It carries a mower's floating cutter up and down. 20,000 a year.

Datum: the lift screw's axis, midway between the link pins; x forward.
- Two 8 mm rods at y ±30 run in four flanged bushes, 10 mm outside, 7.5 long. At the ends of travel the frame leaves 19 mm below datum and 12 above at the rods, and 9.5 above at x 13 to 17.
- Brass nut on the screw: 12 mm knurled, 12 long, flanged below.
- Two parallel links, 44 mm long, swing on 5 mm pins at x 24.6, z ±10. Their 11 mm eyes lie at y 33.2 to 37.7; from 14 mm ahead of the pins their arms lie at y 38 to 42.5.
- This piece stops the links 9.8 degrees below and above level.
- Cutter: 12 N, 68 mm ahead of the screw, in a cup 72 mm across. Dry, vibrating.

The overhung cutter tries to tip the carriage: 12 x 68 = 0.82 N m. So the bushes should stand as far apart as the room allows. Two columns 28 mm tall hold them at top and bottom, about 22 mm between centres, which makes 18 N on each bush.

I mould it in glass-filled nylon around one 3.5 mm plate at datum height, with the nut's boss between the columns. The mould parts in this plate, so columns and boss draw up and down.

Moulded holes would not line up well enough to slide freely. The bush and nut seats are therefore moulded undersize and countersunk, then drilled and reamed in one jig with the 5.05 mm pin holes. Without cores the columns would be 15 mm and the boss 18 mm solid in the mould, four to five times the plate's thickness: they would form voids and cool far more slowly than the plate. So the mould cores the bush seats to 9 mm and the nut's to 10.9 at their lower ends, and each core narrows upward by half a degree a side. This leaves walls of 2.8 to 3.8 mm, and at least 0.5 mm a side to drill and ream true.

Each side has a cheek 4.5 mm thick, outside the links' eyes. From it a tapered nose reaches forward between the arms. The upper link rests on it, and the lower one meets it at the top of the float, so no separate stops are needed. The cheeks are stepped down at the rear to pass the frame.

CAD program (build123d, mm):

```python
"""Carriage, at the lowest cut. x = 0 is the cutter's axis and z = 0 the ground; the brief's datum lies at x -68, z 155.5."""

import math
from build123d import *

CHASSIS_WALL = 3.5
DRAFT = 1.5
LEAD_IN = 0.5
CUTTER_X = 220
FLOAT = 15
SCREW_X, ROD_Y, ROD_D, CARRIAGE_Z, CARRIAGE_H = 152, 30, 8, 138, 28
CUP_PINS = (138, 158)
LINK_L = 44
LINK_Y = 38
LINK_T = 4.5
LINK_EYE = 11
FLOAT_PIN = 5
LINK_SWING = math.degrees(math.asin(FLOAT / 2 / LINK_L))  # each way from level
PIVOT_X, PIVOTS = -LINK_L * math.cos(math.radians(LINK_SWING)), [z + FLOAT / 2 for z in CUP_PINS]


def tan(angle):
    return math.tan(math.radians(angle))


def both(spots):
    """Each spot on the left, and its twin on the right."""
    return [(x, side * y, *rest) for x, y, *rest in spots for side in (1, -1)]


def whole(half):
    """A symmetric outline from its left half."""
    return [*half, *[(x, -y, *rest) for x, y, *rest in half[::-1] if y]]


def outline(corners, grow=0, plane=Plane.XY):
    """The edges of an anticlockwise polygon of (u, v, corner radius), grown by one amount, or by one for the side that ends at each corner."""
    count = len(corners)
    grows = grow if isinstance(grow, list) else [grow] * count
    points, radii = [], []
    for k, (u, v, *radius) in enumerate(corners):
        here = Vector(u, v)
        a, b = (here - Vector(*corners[k - 1][:2])).normalized(), (Vector(*corners[(k + 1) % count][:2]) - here).normalized()
        before, after, turn = grows[k], grows[(k + 1) % count], a.cross(b).Z
        points.append(here + (a * after - b * before) / turn)
        radii.append(max(radius[0] + math.copysign(1, turn) * max(before, after), 1) if radius and radius[0] else 0)
    edges, ends = [], []
    for k, (point, radius) in enumerate(zip(points, radii)):
        a, b = (point - points[k - 1]).normalized(), (points[(k + 1) % count] - point).normalized()
        reach = radius * tan(a.get_angle(b) / 2)
        ends.append((point - a * reach, a, point + b * reach))
    for k, (start, way, end) in enumerate(ends):
        edges.append(Edge.make_line(ends[k - 1][2], start))
        if radii[k]:
            edges.append(Edge.make_tangent_arc(start, way, end))
    return [plane * edge for edge in edges]


def oblong(length, width, radius=0, at=(0, 0)):
    return [(at[0] + i * length / 2, at[1] + j * width / 2, radius) for i, j in ((1, 1), (-1, 1), (-1, -1), (1, -1))]


def ruled(sections):
    """A ruled loft through like outlines, whose flat sides stay planes and whose round corners stay cones."""
    faces = [Face(Wire(sections[0])), Face(Wire(sections[-1]))]
    for near, far in zip(sections, sections[1:]):
        for a, b in zip(near, far):
            if a.geom_type == GeomType.LINE:
                faces.append(Face(Wire.make_polygon([a @ 0, a @ 1, b @ 1, b @ 0])))
            elif (b.arc_center - a.arc_center).cross(a.normal()).length < 1e-6:
                axis = Axis(a.arc_center, (a @ 0 - a.arc_center).cross(a % 0))
                faces.append(Face.revolve(Edge.make_line(a @ 0, b @ 0), math.degrees(a.length / a.radius), axis))
            else:
                faces.append(Face.make_surface_from_curves(a, b))
    return Solid(Shell(faces))


def stepped(corners, levels, plane=Plane.XY):
    """A solid through one outline at several (height, growth) levels."""
    return ruled([outline(corners, grow, plane.offset(z)) for z, grow in levels])


def drafted(corners, foot, tip, grow=0, draft=DRAFT, plane=Plane.XY):
    """An outline raised from foot to tip, narrowing by the draft."""
    return stepped(corners, [(foot, grow), (tip, grow - abs(tip - foot) * tan(draft))], plane)


def across(profile, y0=-300, y1=300, grow=0):
    """An anticlockwise side profile (x, z), drawn from y0 to y1."""
    return stepped(profile, [(-y0, grow), (-y1, grow)], Plane.XZ)


def peg(d, foot, tip, at=(0, 0), draft=0, plane=Plane.XY):
    """A round of diameter d at its foot, narrowing toward its tip by the draft."""
    base = Plane(plane.from_local_coords((*at[:2], foot)), plane.x_dir, plane.z_dir * math.copysign(1, tip - foot))
    length = abs(tip - foot)
    return Solid.make_cone(d / 2, d / 2 - length * tan(draft), length, base) if draft else Solid.make_cylinder(d / 2, length, base)


def rib(a, b, root, tip, thick=2, draft=0.5):
    """A straight rib from a to b in plan."""
    a, b = Vector(*a), Vector(*b)
    plane = Plane((a + b) / 2, (b - a).normalized(), (0, 0, 1))
    return drafted(oblong((b - a).length, thick), root, tip, draft=draft, plane=plane)


def lead_in(d, mouth, way, at=(0, 0), plane=Plane.XY, size=LEAD_IN):
    """The chamfer of a hole that runs up (1) or down (-1) from its mouth."""
    return peg(d + 2 * size, mouth, mouth + way * (size + 0.2), at, 45, plane)


RIGHT = Plane.XZ
RODS = both([(SCREW_X, ROD_Y)])
NUT_D = 12
SEAT_STOCK = 0.5  # left on each side of the cored seats, to drill and ream
CARRIAGE_MID = sum(PIVOTS) / 2
CARRIAGE_SEATS = [*[((x - CUTTER_X, y), ROD_D + 2, CARRIAGE_Z + CARRIAGE_H) for x, y in RODS], ((SCREW_X - CUTTER_X, 0), NUT_D - 0.1, CARRIAGE_MID + CHASSIS_WALL / 2)]  # place, diameter, top; H7 for the bushes, which are sold oversize


def carriage_blank():
    """As moulded, before it is drilled and reamed. Each cheek has a nose between the links: the upper link rests on it, and the lower one meets it at the top of the float."""
    low, mid, high, x = CARRIAGE_Z, CARRIAGE_MID, CARRIAGE_Z + CARRIAGE_H, SCREW_X - CUTTER_X
    rods, eye, half, back, shoulder = both([(x, ROD_Y)]), LINK_EYE / 2, (PIVOTS[1] - PIVOTS[0]) / 2, PIVOT_X - 12, mid + 7
    nose = [(PIVOT_X + u, half - eye / math.cos(math.radians(LINK_SWING)) - u * tan(LINK_SWING)) for u in (eye, 20)]
    cheek = [(back, mid), (back + 0.3, mid - half - eye), (PIVOT_X + eye - 0.2, mid - half - eye, 5), *[(u, mid - w) for u, w in nose], *[(u, mid + w) for u, w in nose[::-1]],
             (PIVOT_X + eye - 0.2, mid + half + eye, 5), (PIVOT_X - eye + 0.2, mid + half + eye, 5), (PIVOT_X - eye, shoulder), (back + 0.15, shoulder)]
    with BuildPart() as blank:
        add(drafted(whole([(PIVOT_X + 4, LINK_Y + 1), (back + 1, LINK_Y + 1), (x - 10, ROD_Y + 8, 6)]), mid - CHASSIS_WALL / 2, mid + CHASSIS_WALL / 2, draft=0))
        add([*[peg(14.5, end, mid, at, -0.75) for at in rods for end in (low, high)], peg(NUT_D + 5.5, low, mid, (x, 0), -1), rib((x, -ROD_Y), (x, ROD_Y), mid, low + 1, 2.8)])
        for side in (1, -1):
            plan = oblong(60, LINK_T, 0, (PIVOT_X, side * (LINK_Y + LINK_T / 2)))
            add(stepped(plan, [(mid - 20, -20 * tan(0.5)), (mid, 0), (mid + 20, -20 * tan(0.5))]) & across(cheek))
            add([rib((x + 3, side * (ROD_Y + 3)), (back + 2.5, side * (LINK_Y + 1.8)), mid, end, 3.5) for end in (low + 3, shoulder - 0.5)])
        add([peg(d - 2 * SEAT_STOCK, low, top, at, 0.5) for at, d, top in CARRIAGE_SEATS], mode=Mode.SUBTRACT)  # cores, drawn down
        add([*[lead_in(d - 0.8, low, 1, at, size=0.9) for at, d, _ in CARRIAGE_SEATS], *[lead_in(d - 0.8, top, -1, at, size=0.9) for at, d, top in CARRIAGE_SEATS[:2]]], mode=Mode.SUBTRACT)
    return blank.part


with BuildPart() as carriage:
    add(carriage_blank())
    add([peg(d, CARRIAGE_Z, top, at) for at, d, top in CARRIAGE_SEATS], mode=Mode.SUBTRACT)
    add([peg(FLOAT_PIN + 0.05, -50, 50, (PIVOT_X, z), plane=RIGHT) for z in PIVOTS], mode=Mode.SUBTRACT)

result = carriage.part
```
